If the steering servo of a driverless sweeper overruns its ±60°, three of these parts must block it before 70°. One rides on the steering gear and two hang from a fixed plate 24 mm above the gear's face. All sit on a 60 mm radius about the steering axis, each over a tapped M8 hole. With the wheel straight, the fixed pair stand 80.3° to either side of the moving one. Their button-head screws are 14 mm across and 4.4 mm high, and must touch neither the opposite face nor each other. At peak the servo gives 160 N m about the steering axis. The space is dry but unheated. Three to a machine makes 600 a year.

The angle decides the diameter. Two 16 mm sleeves on a 60 mm radius touch when their axes are 2 × asin(8 / 60) = 15.3° apart, so the wheel stops at 65°. With 25 mm sleeves it would stop at 56°, inside the working range.

Each sleeve is 16 mm long. In the 24 mm gap the moving and fixed ones overlap by 8 mm, and each screw head keeps 3.6 mm from the opposite face. The heads are narrower than the sleeves, so the sleeves meet first.

Peak torque gives 160 / 0.06 = 2,670 N, acting 12 mm from the sleeve's foot: 32 N m. With a 3.5 mm wall the tube alone would see 88 MPa in bending. But it only stands on its face, so the screw must clamp its foot shut: over the tube's 137 mm² that takes 88 × 137 = 12,100 N. Tightened to 25 N m, an M8 screw gives about 25 / (0.2 × 0.008) = 15,600 N. Pressed and bent together, the tube then sees 114 + 88 = 202 MPa, under the 235 MPa at which S235 yields. The 9 mm bore clears the M8 screw, so a full-force hit may shift a sleeve by up to 1 mm, which is harmless here.

It is sawn from drawn S235 tube, tumbled to take off the burrs and zinc plated.

CAD program (OpenSCAD, mm):

```openscad
// Stop sleeve, drawn about its own axis, with its foot on z = 0.

$fn = 96;

STOP_D = 16;
STOP_L = 16;
STOP_WALL = 3.5;
eps = 0.01;

module sleeve(d, wall, length) {
    difference() {
        cylinder(d = d, h = length);
        translate([0, 0, -eps])
            cylinder(d = d - 2 * wall, h = length + 2 * eps);
    }
}

sleeve(STOP_D, STOP_WALL, STOP_L);
```
